This part of a diffusion pump's jet stack leads vapour up to the top jet and forms the outer wall of the second. Depths are below its top face.

- Top jet cap: rests on the top face. It has a 21 mm socket 3 mm deep, then a 29.4 mm bore down to 18 mm. The ring throat inside that bore must have about 63 mm².
- Lower stage: a 45° outside cone, 35 mm across at 49.5 mm and 44 mm at 54 mm, is the seat. Below 69 mm its body is 48 mm across. Twelve ports at 60.5 mm feed the second jet, whose ring throat needs about 265 mm² and must blow down and outwards.
- Vapour for the top jet rises inside the cone from a 30 mm tube, round a 6 mm rod.
- Must pass a 70 mm opening.
- 53 N axial load (35 N clamps the stages, and a spring on the cap adds 18 N to hold the stack down), 250 °C, vacuum, oil vapour. 400 a year.

The shape is a thin bell with a neck, so it is spun in one piece from 1.5 mm 3003 aluminium, which forms easily and needs only a simple former.

Its 45° inside cone sits on the lower stage, centres itself and closes the joint between the two vapour paths. Below the cone, the skirt is 51.4 mm inside. That leaves 1.7 mm round the 48 mm body, or 265 mm². The skirt then flares to 62 mm at its edge, 77 mm down, which turns the jet outwards and still passes the opening.

Spinning alone won't hold the top jet's narrow gap. The neck is therefore spun 0.2 mm oversize on the radius and two lands are turned. One is 20.9 mm across and centres the cap with 0.05 mm a side. The other is 28 mm and leaves a 0.7 mm throat, 63 mm².

Six 7 mm ports in the neck give 231 mm², so the throat sets the flow.

The model, in CadQuery:

```python
"""Upper stage. Its skirt turns the second jet down and outwards. Two turned lands centre the jet cap and form the top jet's throat.
Z points up and the top face lies at z = 260, so a depth d below that face is at z = 260 - d."""

from math import copysign, sqrt, tan
import cadquery as cq

EDGE = 0.3  # chamfer on turned edges
BULGE_R = 63.5
JET_T, JET_HOLLOW, JET_ROUND, JET_SKIM = 1.5, 3, 4.5, 0.2  # spun sheet, its blends, and the stock on the turned lands
LOWER_D = 48
LOWER_NECK_D = 44
CONE_SEAT_Z = 206
SEAT_L = 3
JET_PLAY = 0.1
JET2_Z = 190
JET2_GAP = 1.7
JET2_SKIRT = 7
JET2_D = 62
JET1_Z = 243
JET1_PLENUM = 14
JET1_PORTS = 6
JET1_PORT_D = 7
JET1_PORT_Z = JET1_Z + 10.5
UPPER_TOP = JET1_Z + JET1_PLENUM + SEAT_L
UPPER_D, UPPER_NECK_D, UPPER_STEP, LAND_L = 28, 21, (2, 5.5), 5


def turned(*corners):
    """A solid of revolution through corners (r, z)."""
    return cq.Workplane("XZ").polyline(corners).close().revolve(360, (0, 0), (0, 1))


def meridian(profile, points):
    """Draws lines and blends on from the first point; each blend has three points."""
    for k in range(1, len(points) - 1, 3):
        start, middle, end = points[k:k + 3]
        profile = profile.lineTo(start.x, start.y).threePointArc(middle, end)
    return profile.lineTo(points[-1].x, points[-1].y)


def spun(outside, thickness):
    """A shell of sheet, from the corners (r, z) or (r, z, radius) of its outer face, top to bottom."""
    corners = [cq.Vector(*c[:2]) for c in outside]
    runs = [(b - a).normalized() for a, b in zip(corners, corners[1:])]
    inward = [cq.Vector(u.y, -u.x) for u in runs]

    outer, inner = [corners[0]], [corners[0] + inward[0] * thickness]
    for k in range(1, len(corners) - 1):
        u, v = runs[k - 1], runs[k]
        m, n = inward[k - 1], inward[k]
        radius = outside[k][2]
        bend = copysign(radius, u.cross(v).z)
        centre = corners[k] - u * (radius * tan(u.getAngle(v) / 2)) - m * bend
        for normal in (m, (m + n).normalized(), n):
            outer.append(centre + normal * bend)
            inner.append(centre + normal * (bend + thickness))
    outer.append(corners[-1])
    inner.append(corners[-1] + inward[-1] * thickness)

    profile = meridian(cq.Workplane("XZ").moveTo(outer[0].x, outer[0].y), outer)
    profile = meridian(profile.lineTo(inner[-1].x, inner[-1].y), inner[::-1])
    return profile.close().revolve(360, (0, 0), (0, 1))


def evenly(count):
    return [(k + 0.5) * 360 / count for k in range(count)]


SPUN_NECK_R, SPUN_UPPER_R, PLENUM_R = UPPER_NECK_D / 2 + JET_SKIM, UPPER_D / 2 + JET_SKIM, LOWER_D / 2 + JET2_GAP + JET_T
UPPER_APEX = CONE_SEAT_Z + LOWER_NECK_D / 2 + JET_T * sqrt(2)
UPPER_STAGE = [(SPUN_NECK_R, UPPER_TOP), (SPUN_NECK_R, JET1_Z + UPPER_STEP[1], JET_HOLLOW), (SPUN_UPPER_R, JET1_Z + UPPER_STEP[0], JET_ROUND),
               (SPUN_UPPER_R, UPPER_APEX - SPUN_UPPER_R, JET_HOLLOW), (PLENUM_R, UPPER_APEX - PLENUM_R, JET_ROUND),
               (PLENUM_R, JET2_Z - 1, JET_HOLLOW), (JET2_D / 2, JET2_Z - JET2_SKIRT)]

spigot, seat, land = (UPPER_NECK_D - JET_PLAY) / 2, UPPER_TOP - LAND_L, JET1_Z - LAND_L
part = spun(UPPER_STAGE, JET_T).cut(
    turned((spigot, UPPER_TOP), (spigot, seat), (UPPER_D / 2, seat), (UPPER_D / 2, land), (PLENUM_R, land), (PLENUM_R, UPPER_TOP))
)
part = part.faces(">Z").edges(cq.selectors.RadiusNthSelector(-1)).chamfer(EDGE)

port = cq.Workplane("YZ", origin=(0, 0, JET1_PORT_Z)).circle(JET1_PORT_D / 2).extrude(BULGE_R)
for bearing in evenly(JET1_PORTS):
    part = part.cut(port.rotate((0, 0, 0), (0, 0, 1), bearing))

result = part
```
